Two of these carry the fogging unit of a disinfection robot above its chassis, one on each side. Design the one on the +x side; the other is the same piece turned round.

Datum: the robot's centre, on the top face of the lower plate. The underside of the upper plate is 105.9 mm above it. Two M5 studs stand 12 mm up from the lower plate at x = 187, y = ±50. Two more hang 12 mm down from the upper plate at x = 151, y = ±50. All take lock nuts 6.2 mm high, fitted with a socket.

The unit weighs 230 N full, half on each side. When the robot brakes, it also pushes forward, along y, with 43 N at about 240 mm above the upper plate. Across a ramp it pushes sideways with 32 N. Cables pass between the two supports. Disinfectant fog may settle on them. We need 2,000 a year.

The studs are 36 mm apart sideways, so a strip bent to a Z reaches both pairs in one piece: the lower flange points outward, the upper one inward. It is laser-cut from 3.04 mm S235, bent twice and powder coated against the fog.

The web stands midway, 18 mm from each stud line. That leaves room for a socket beside the bend, and 10 mm from hole centre to flange edge. With 115 N on it, each bend sees 115 × 18 = 2,070 N·mm. The strip is 130 mm wide, so its section modulus is 130 × 3.04² / 6 = 200 mm³ and the stress about 10 MPa.

The web runs fore and aft, so braking loads it in its own plane, where it is stiff. But braking also tips the unit forward: 43 × (240 + 106) / 2 = 7,440 N·mm on each support, or 74 N down at the front lower stud and up at the rear one, 100 mm apart. The front half of the lower bend then carries 57.5 + 74 = 132 N, and 132 × 18 = 2,380 N·mm on 100 mm³ gives about 24 MPa, a tenth of the 235 MPa at which S235 yields. The rear end is lifted with 17 N, which its nut holds. Sideways, 16 N on each adds 16 × 106 / 2 = 850 N·mm, about 4 MPa. Acting at the same height, that push also puts 32 × (240 + 53) / 338 = 28 N more on one support, another 28 × 18 = 500 N·mm or 2.5 MPa. The holes are 5.5 mm, to take up bending error between the two plates. Flange and nut together need 9.2 mm of the 12 mm stud.

CAD program (build123d, mm):

```python
"""Riser. x = 0 is the web's middle plane, 169 mm from the robot's centre; z = 0 is the lower plate's top face."""

from build123d import *

SHEET = 3.04
CLEAR = {3: 3.4, 4: 4.5, 5: 5.5, 6: 6.6, 10: 10.5}  # ISO 273 clearance holes
DECK_Z = 226
POST_LENGTH = 59
DECK_TOP = DECK_Z + SHEET
CEILING_Z = DECK_TOP + POST_LENGTH
CEILING_TOP = CEILING_Z + SHEET
MOUNT_Z = 400
RISER_FLANGE = 28
RISER_LENGTH = 130
RISER_SCREW_OFFSET = 18
RISER_SCREW_PITCH = 100


def corners(pitch, centre=(0, 0)):
    return [(centre[0] + i * pitch[0] / 2, centre[1] + j * pitch[1] / 2) for i in (1, -1) for j in (1, -1)]


def outline(points, plane=Plane.XZ):
    """A closed sketch through points; a third number rounds that corner."""
    with BuildSketch(plane) as sketch:
        with BuildLine():
            Polyline([p[:2] for p in points], close=True)
        make_face()
        for p in points:
            if len(p) == 3:
                fillet(sketch.vertices().sort_by_distance((p[0], p[1], 0))[0], p[2])
    return sketch.sketch


def bent_section(line, t, plane=Plane.XZ):
    """The section of a strip bent along a middle line, with inside radii of one thickness."""
    points = [Vector(*p) for p in line]
    ways = [(b - a).normalized() for a, b in zip(points, points[1:])]
    sides = {1: [], -1: []}
    for p, a, b in zip(points, ways[:1] + ways, ways + ways[-1:]):
        mitre = Vector(-(a + b).Y, (a + b).X) / (1 + a.dot(b))
        for side, edge in sides.items():
            corner, turn = p + mitre * side * t / 2, side * a.cross(b).Z
            edge.append((corner.X, corner.Y) if abs(turn) < 1e-6 else (corner.X, corner.Y, t if turn > 0 else 2 * t))
    return outline(sides[1] + sides[-1][::-1], plane)


RISER_H = MOUNT_Z - SHEET - CEILING_TOP
RISER_LINE = [(-RISER_FLANGE, RISER_H - SHEET / 2), (0, RISER_H - SHEET / 2), (0, SHEET / 2), (RISER_FLANGE, SHEET / 2)]

with BuildPart() as riser:
    extrude(bent_section(RISER_LINE, SHEET), RISER_LENGTH / 2, both=True)
    with Locations(*corners((2 * RISER_SCREW_OFFSET, RISER_SCREW_PITCH))):
        Hole(CLEAR[5] / 2)

result = riser.part
```
